This is the flat top of a patrol robot's hull, 300 mm wide, and it carries a steel housing with the camera, about 6 kg together. Positions run back from the joint with the nose panel, on the centre plane. The tail panel's corner lies at 572 mm. The housing's foot is 296 mm wide and runs from 2 to 406 mm; cables and hands must pass inside it. Two steel hooks, 100 mm either side of centre, hang down behind an edge at 26 mm. The hull gives a foam-covered flange 20 mm wide along each side, with M4 threads at 502 mm, 142 mm either side, and at 557 mm in the centre. Three antennas with M12 threads stand at 457 mm, 45 mm either side, and at 517 mm in the centre. 100 a year, outdoors.

Everything on the deck lies in one plane, so it is a flat laser blank with no folds. 1.5 mm S235 lets housing and hooks be welded straight to it; the housing then stiffens the front, where the sheet is mostly open. The opening is 260 × 361 mm with 15 mm corners. It leaves 20 mm strips that match the hull's flanges, and its front edge lies at 26 mm, where the hooks are welded. Behind it, 184 mm of full sheet carries the antennas in 12.5 mm holes. The blank is 571 mm long and stops 1 mm short of the tail's corner. Its three screw holes are 5.5 mm for M4, which allows for a welded hull that is slightly out of place. Powder coating follows the welding.

CAD program (build123d, mm):

```python
"""Deck. The tail is toward +y, and the joint with the nose panel lies at y = -252: add 252 to y for the brief's positions. z = 0 is the ground."""

from math import atan2, cos, sin
from build123d import *

SKIN = 1.5
HULL_X, NOSE_Y, CHIN_Z, CREASE_Z, DECK_Y, DECK_Z = 150, 460, 270, 420, 320, 530
FLANGE = 20
SCREW_X, SCREW_IN = HULL_X - 8, 15
JOINT_Y, DECK_SCREW_Y = -252, 250
RIM_BACK = -216
OPENING_X = HULL_X - FLANGE
SLOPE = atan2(DECK_Z - CREASE_Z, NOSE_Y - DECK_Y)
CLEAR = {2: 2.4, 2.5: 2.9, 3: 3.4, 4: 4.5, 5: 5.5, 6: 6.6, 8: 9}
MAST_Y = -48
FOOT_L = 404
WHIPS = [(-45, 205, 200), (45, 205, 200), (0, 265, 250)]  # x, y and length: Wi-Fi, radio control and 4G stand on the deck behind the camera
BOTTOM = (Align.CENTER, Align.CENTER, Align.MIN)
UP = (0, 0, 1)


def at(origin, z=UP, x=None):
    """A place with its z axis, and its x axis if that matters."""
    return Plane(origin, z_dir=z, x_dir=x).location


def drill(places, d, depth=None):
    """Holes down from each place; without a depth, through a sheet that lies at the place."""
    with Locations(*places):
        with Locations((0, 0, -(depth or 7))):
            Cylinder(d / 2, depth + 0.5 if depth else 14, align=BOTTOM, mode=Mode.SUBTRACT)


def on_slope(end, x, distance):
    """A place on the nose (-1) or tail (1) slope, so far down from the deck."""
    return at((x, end * (DECK_Y + distance * cos(SLOPE)), DECK_Z - distance * sin(SLOPE)), (0, end * sin(SLOPE), cos(SLOPE)), (1, 0, 0))


def on_face(end, x, z):
    return at((x, end * NOSE_Y, z), (0, end, 0), (-end, 0, 0))


DECK_SCREWS = [Pos(x, DECK_SCREW_Y, DECK_Z) for x in (SCREW_X, -SCREW_X)]
MIDDLE_SCREWS = [on_face(1, 0, CHIN_Z + SCREW_IN), on_slope(1, 0, SCREW_IN), Pos(0, DECK_Y - SCREW_IN, DECK_Z)]  # foot and top of the tail, back of the deck
ANTENNAS = [Pos(x, y, DECK_Z) for x, y, length in WHIPS]
DECK_OPENING_Y = (RIM_BACK - 10, MAST_Y + FOOT_L / 2 - 19)

back = DECK_Y - 1
with BuildPart() as deck:
    with BuildSketch(Plane.XY.offset(DECK_Z - SKIN)):
        with Locations((0, (JOINT_Y + back) / 2)):
            Rectangle(2 * HULL_X, back - JOINT_Y)
        with Locations((0, sum(DECK_OPENING_Y) / 2)):  # open under the housing
            RectangleRounded(2 * OPENING_X, DECK_OPENING_Y[1] - DECK_OPENING_Y[0], 15, mode=Mode.SUBTRACT)
    extrude(amount=SKIN)
    drill(DECK_SCREWS + MIDDLE_SCREWS[2:], CLEAR[5])
    drill(ANTENNAS, 12.5)

result = deck.part
```
